A toy monkey climbs with two arms, each moved by a crank pin and steered by a fixed rod. The same arm must serve left and right.

Datum: the crank pin, a 2 mm rod; "up" is toward the hand.
- The fixed 2 mm rod crosses the arm below the pin. Its distance changes from 25.1 to 45.1 mm in each turn, 16 times a minute.
- Forearm: two M2 screws on the centre line, 25 and 30 mm up.
- Leg: one M2 screw, 55 mm down.
- The pin stands 6.6 mm out of the crank, and a 3 mm collar follows the arm on it.
- The hand carries 4.4 N at worst, 43 mm to the side of the arm's inner face.
- Pupils reuse the piece: rows of holes at 5 mm pitch.
- Parcel limit: 105 mm long. 100,000 a year, from moulds without slides.

One slot does the steering. It runs from 22.5 to 47.5 mm below the pin, which leaves at least 1.3 mm beyond the 2 mm rod at both ends of its travel. At 2.3 mm wide, it slides freely.

I mould the arm in ABS as a flat bar, 91 × 16 × 2.5 mm, with round ends and all openings straight through. It is symmetrical about its centre line, so it fits either side. The 2.5 mm thickness leaves room for the collar on the pin.

The side load bends it by 4.4 × 43 = 189 N·mm. The weakest place is the short upper slot between pin and forearm, where 10.1 mm of width remains: 189 / (10.1 × 2.5² / 6) = 18.0 MPa, which ABS bears.

The pin and screw holes are 2.2 mm. Two side rows of 1.8 mm holes follow the 5 mm pitch, though an M2 screw has to be forced into them. The gate is on the end beneath the forearm.

CAD program (build123d, mm):

```python
"""Arm. The crank pin's hole is the origin; the inner face lies on z = 0."""

from build123d import *

pitch = 5
hole_d = 2.2  # runs on a 2 mm rod, and clears an M2 screw
lead_in = 0.3
draft = 1
arm_w, arm_t = 16, 2.5
arm_top, arm_bottom, arm_end = 30, -55, 3  # end holes, and the edge beyond them
arm_holes = (arm_top, 25, 10, 5, 0, -5, -20, -50, arm_bottom)
arm_close_holes = (-10, -12.5, -15)
arm_side_hole_d = 1.8
arm_slots = ((12.5, 22.5), (-47.5, -22.5))
slot_w = 2.3

middle, span = (arm_top + arm_bottom) / 2, arm_top - arm_bottom
with BuildPart() as arm:
    with BuildSketch():
        with Locations((middle, 0)):
            SlotOverall(span + 2 * arm_end, arm_w)
    extrude(amount=arm_t, taper=draft)
    with BuildSketch():
        for start, end in arm_slots:
            with Locations(((start + end) / 2, 0)):
                RectangleRounded(end - start, slot_w, lead_in)
        with Locations([(x, 0) for x in arm_holes]):
            Circle(hole_d / 2)
        with Locations([(x, 0) for x in arm_close_holes]):
            Circle(arm_side_hole_d / 2)
        with Locations((middle, 0)), GridLocations(pitch, 2 * pitch, span // pitch, 2):
            Circle(arm_side_hole_d / 2)
    extrude(amount=arm_t, mode=Mode.SUBTRACT)

result = arm.part
```
